This is the end wall of an open desk box for a small hand stamp, one at each end, so 100,000 a year.

It closes the ends of two long walls of beech. Measured from the foot and the box's centre line, their inner faces are 11 mm out and upright. Their outer faces are 15 mm out up to a height of 11 mm, then lean in to 12 mm out at the top, 22.5 mm up. A floor 3 mm thick and 22 mm wide also meets the wall, level with the foot.

The inner faces of the two end walls are 37 mm apart, and the box may be 50 mm long outside. The head that hangs inside is 31.6 mm long and touches neither end. Only handling loads reach this wall. The box is a gift item with a tight price.

The long walls settle the outline: 30 mm wide to a height of 11 mm, then tapering to 24 mm at 22.5 mm. Following it exactly lets the joints be sanded flush.

What is left to choose is the thickness. The room allows 6.5 mm, but nothing loads the wall beyond handling, so 3 mm is enough and the box comes out 43 mm long.

I use the same beech as the long walls, so that the varnish takes alike. The piece is cross-cut at 30 mm from planed strip, 22.5 by 3 mm, with the grain running across the box. Both upper corners are then cut back in one clamping. The inner face stays flat and plain for a glued butt joint, with no grooves or fingers to pay for. The edges of the outer face are rounded to 0.6 mm when the glued box is sanded.

CAD program (CadQuery, mm):

```python
"""End wall. It lies on its inner face, y up."""

import cadquery as cq

BOX_D = 30
BOX_H = 22.5
KNEE = 11
BEVEL = 3
END_T, WALL_T, EDGE_R = 3, 4, 0.6
INSIDE_D = BOX_D - 2 * WALL_T


def wall_section():
    """A long wall's corners (y, z), from the foot of its inner face outward."""
    return [(INSIDE_D / 2, 0), (BOX_D / 2, 0), (BOX_D / 2, KNEE), (BOX_D / 2 - BEVEL, BOX_H), (INSIDE_D / 2, BOX_H)]


def end_outline():
    side = wall_section()[1:-1]
    return side + [(-y, z) for y, z in reversed(side)]


wall = (
    cq.Workplane("XY")
    .polyline(end_outline())
    .close()
    .extrude(END_T)
    .faces(">Z")
    .edges()
    .fillet(EDGE_R)
)

result = wall
```
